- Job: cover an open slot in the outside of a cabinet's corner post, so that dirt stays out and the post can be wiped.
- Slot: 230 mm long, mouth 6.2 wide between lips 3 thick. Behind the lips it widens to 16.3, and its floor lies 9.75 below the post's face.
- Both ends: the slot ends at a floor plate below and a deck above, each flush with the post.
- Fitting: by hand once the frame stands, without tools or glue.
- Load: only the wiping cloth.
- Number: eight per machine, 960 a year.

A strip fitted by hand, without tools or glue, has to spring past the slot's lips and catch behind them. I use a black PVC clip profile, sawn to the slot's full 230 mm so that plate and deck close its ends. At 960 a year that takes a saw and no tool of our own.

The cap is 7 mm wide and covers the 6.2 mm mouth by 0.4 on each side. It is only 0.8 thick, so it stands little above the post.

Two legs fit the mouth. Their barbs stick out 0.4 just under the 3 mm lips, and taper inward to the tips at 4.6 so that they find their own way in.

Cap and legs are equally thin on purpose. If the legs alone bent, their roots would stretch 1.5 × 0.8 × 0.4 / 3² = 5%, a lot for rigid PVC. The thin cap bends with them and takes part of it.

The part in build123d (millimetres):

```python
"""Post strip."""

from build123d import *

FRAME_H = 230
SLOT_MOUTH = 6.2
SLOT_LIP = 3
STRIP_W, STRIP_T, STRIP_DEEP, STRIP_BARB = 7, 0.8, 4.6, 0.4


def strip_outline(width, thickness, leg_t, barb):
    """A cap over the slot, on two barbed legs that catch under its lips."""
    leg = SLOT_MOUTH / 2
    half = [(leg - leg_t, 0), (leg - leg_t, -STRIP_DEEP), (leg - STRIP_BARB / 2, -STRIP_DEEP), (leg + barb, -SLOT_LIP), (leg, -SLOT_LIP),
            (leg, 0), (width / 2, 0), (width / 2, thickness)]
    return half + [(-u, v) for u, v in half[::-1]]


length = FRAME_H
cap = (STRIP_W, STRIP_T)
legs = (STRIP_T, STRIP_BARB)

with BuildPart() as strip:
    with BuildSketch():
        Polygon(*strip_outline(*cap, *legs), align=None)
    extrude(amount=length / 2, both=True)

result = strip.part
```
